A gripper on a live-line tool holds a 17 mm branch lead, and this is the side that stands still and sets the lead's position. In the tool's x and z, the lead's axis must lie at (32, 145), and it arrives from +z, up to 90 mm further out; a moving finger, 11.4 mm thick, pivots at (12, 105) and needs 0.3 mm free on either side, between a carrier plate behind and a keeper plate in front, which both have M4 screw positions at (51, 99) and (51, 113). The drive gives 3 N m at most at the pivot, the work is outdoors, and 60 are needed a year.

The moving finger asks for 11.4 + 2 x 0.3 = 12 mm between the plates, so this jaw is 12 thick and doubles as their spacer. Two 4.5 mm holes let the same screws clamp keeper, jaw and carrier together.

A 120° vee, 20 high, centres the lead. A 17 mm lead touches its flanks about 5 mm from the root, well clear of the 3 mm corner radii. Above the vee the jaw runs on as a finger to z 244 and leans away from the lead at its end, so a stray lead slides in.

The lead lies 40 mm above the pivot, so 3 N m presses it sideways with 75 N. At the upper screw, 32 mm below, the 16 mm wide shank sees only about 5 MPa. Aluminium 6061-T6 is ample. It is milled from a block and powder-coated.

The model, in OpenSCAD:

```openscad
/* Fixed jaw. Its vee holds the lead's axis at LEAD_AT.

It is drawn flat: x and y here are the tool's x and z, and z runs through the thickness, from the keeper at 0 to the carrier. */

$fn = 96;

CLEAR = 4.5;  // ISO 273 clearance hole for M4
MAIN_WIRE = [76, 145];
WIRE_PITCH = 44;
GRIP_SCREWS = [[51, 99], [51, 113]];
JAW_THICK = 12;
LEAD_D = 17;  // the branch lead
LEAD_AT = [MAIN_WIRE[0] - WIRE_PITCH, MAIN_WIRE[1]];
VEE = 120;  // the angle of all vees
eps = 0.01;

// Root and lips of a vee that reaches that far to each side, from the axis of the cable that it centres.
function vee_root(d) = d / 2 / sin(VEE / 2);
function vee_lips(d, half) = vee_root(d) - half / tan(VEE / 2);

// Rounds all corners of a profile, inner and outer.
module rounded(radius) {
    offset(r = -radius) offset(r = 2 * radius) offset(delta = -radius) children();
}

module slab(points, z0, z1, radius) {
    translate([0, 0, z0])
        linear_extrude(z1 - z0)
            rounded(radius) polygon(points);
}

// Through holes at the seats.
module holes(d, seats, depth) {
    for (p = seats)
        translate([p[0], p[1], -eps])
            cylinder(d = d, h = depth + 2 * eps);
}

x = LEAD_AT[0];
z = LEAD_AT[1];
root = vee_root(LEAD_D);
lips = vee_lips(LEAD_D, 10);

difference() {
    slab([
        [43, 92], [59, 92], [57, 200], [68, 228], [50, 248], [43, 205],
        [43, z + 30], [x + lips, z + 10], [x + root, z], [x + lips, z - 10], [43, z - 20]
    ], 0, JAW_THICK, 3);
    holes(CLEAR, GRIP_SCREWS, JAW_THICK);
}
```
